We need the seal between a plug-in electrical box and the flat steel face of its busbar trunking. It lies in a groove in the box's underside. The groove is 4 mm wide and 1 mm deep, and its outer edge is a rectangle of 72.5 × 85.5 mm with 4.75 mm corners. Hard pads on the box stop its underside 1.6 mm from the steel. The joint must reach IP55 indoors, with light hand pressure while the box is hooked on, and must survive the box being moved to other outlets. Quantity: 20,000 a year.

The closed gap, from groove floor to steel, is 1 + 1.6 = 2.6 mm. Soft closed-cell EPDM foam seals well when squeezed by 25 to 40 percent. A 4 mm sheet loses 1.4 mm, or 35 percent. A 3 mm sheet would lose only 13 percent and could leak; 5 mm would lose 48 percent, past the upper limit.

The ring is 72 × 85 mm outside and 3.5 mm wide, which leaves 0.25 mm of play on each side in the groove. Its corners are 4.5 mm outside and 1 mm inside, so the width stays even round the bend. It is cut in one piece from self-adhesive sheet on a steel-rule die, so there is no joint to leak. The adhesive keeps it in the groove when the box is unplugged.

The part in build123d (millimetres):

```python
"""Outlet gasket. The origin is the box's, 54 mm in x from the ring's centre; z = 0 is the face that meets the steel."""

from build123d import *

CORNER = 4.5
GASKET_W = 3.5
GASKET_T = 4
OUTLET_X = 54
OUTLET = (72, 85)
CUT = Mode.SUBTRACT


def oblong(x0, x1, width, radius):
    with BuildSketch() as outline:
        with Locations(((x0 + x1) / 2, 0)):
            RectangleRounded(x1 - x0, width, radius)
    return outline.sketch


def outlet(out):
    """The outline of the outlet gasket, grown by out."""
    return oblong(OUTLET_X - OUTLET[0] / 2 - out, OUTLET_X + OUTLET[0] / 2 + out, OUTLET[1] + 2 * out, CORNER + out)


# Self-adhesive foam; the pads on the box limit its squeeze
with BuildPart() as gasket:
    with BuildSketch():
        add(outlet(0))
        add(outlet(-GASKET_W), mode=CUT)
    extrude(amount=GASKET_T)

result = gasket.part
```
